- Tightened by hand, it squeezes a rubber bush round a lead where the lead leaves a motor's outlet hood.
- 60,000 a year; one nut for all three outlets.
- Datum: the hood's edge, along the lead.
- Neck on the hood: M10 x 0.75 thread from 1.4 to 5.5 mm, where the neck ends.
- Bush: 9.2 mm across, 3.3 mm long, on the neck's end; it needs about 15% of squeeze along its length.
- Leads: 5 and 6.5 mm in diameter.
- At the lowest outlet the lead's axis is only 6.7 mm above the face that the hood stands on.
- IP65, on a hot motor.

Sixty thousand a year of a small, ribbed, electrically safe piece means injection moulding. PBT-GF30 V0 stands the heat and gives the thread some strength. The fine thread is tapped afterwards, so the mould needs no unscrewing core.

Height decides the outside: 13 mm leaves 0.2 mm to the face below. Thirty shallow grooves give the fingers a hold without adding to it.

The nut is 9.3 mm long with a 1.5 mm end wall. Set 0.5 mm from the hood's edge, it leaves 2.8 mm between wall and neck for a bush of 3.3 mm, which is 15% of squeeze. The thread is 6.2 mm deep and covers all 4.1 mm of the neck's, about five turns.

Round the bush the bore is about 9.2 mm, partly over thread crests, so the squeezed bush grows mostly inward, onto the lead. The 7 mm hole in the end passes both lead sizes.

The model, in build123d:

```python
"""Gland nut. Z runs outward along the lead from the nut's open end, which sits 0.5 mm from the hood's edge."""

from build123d import *

GLAND_M = 10
GLAND_PITCH = 0.75
GLAND_BORE = 7
NUT_D = 13
NUT_L = 9.3
NUT_COLLAR = 1.3
NUT_WALL = 1.5
NUT_FLUTES = 30
NUT_TAP_L = 6.2
UP = (Align.CENTER, Align.CENTER, Align.MIN)
DOWN = (Align.CENTER, Align.CENTER, Align.MAX)
CUT = Mode.SUBTRACT
tapped = True

with BuildPart() as nut:
    Cone(NUT_D / 2, NUT_D / 2 - 0.1, NUT_L - NUT_COLLAR, align=UP)
    with PolarLocations(NUT_D / 2, NUT_FLUTES):
        Cone(0.35, 0.45, NUT_L - NUT_COLLAR, align=UP, mode=CUT)
    with Locations((0, 0, NUT_L)):
        Cone(NUT_D / 2 - 0.6, NUT_D / 2 - 0.9, NUT_COLLAR, align=DOWN)
    Hole(GLAND_BORE / 2)
    core_r = (GLAND_M - GLAND_PITCH) / 2
    Cone(core_r + 0.03, core_r - 0.05, NUT_L - NUT_WALL, align=UP, mode=CUT)
    if tapped:
        Hole(GLAND_M / 2, NUT_TAP_L)

result = nut.part
```
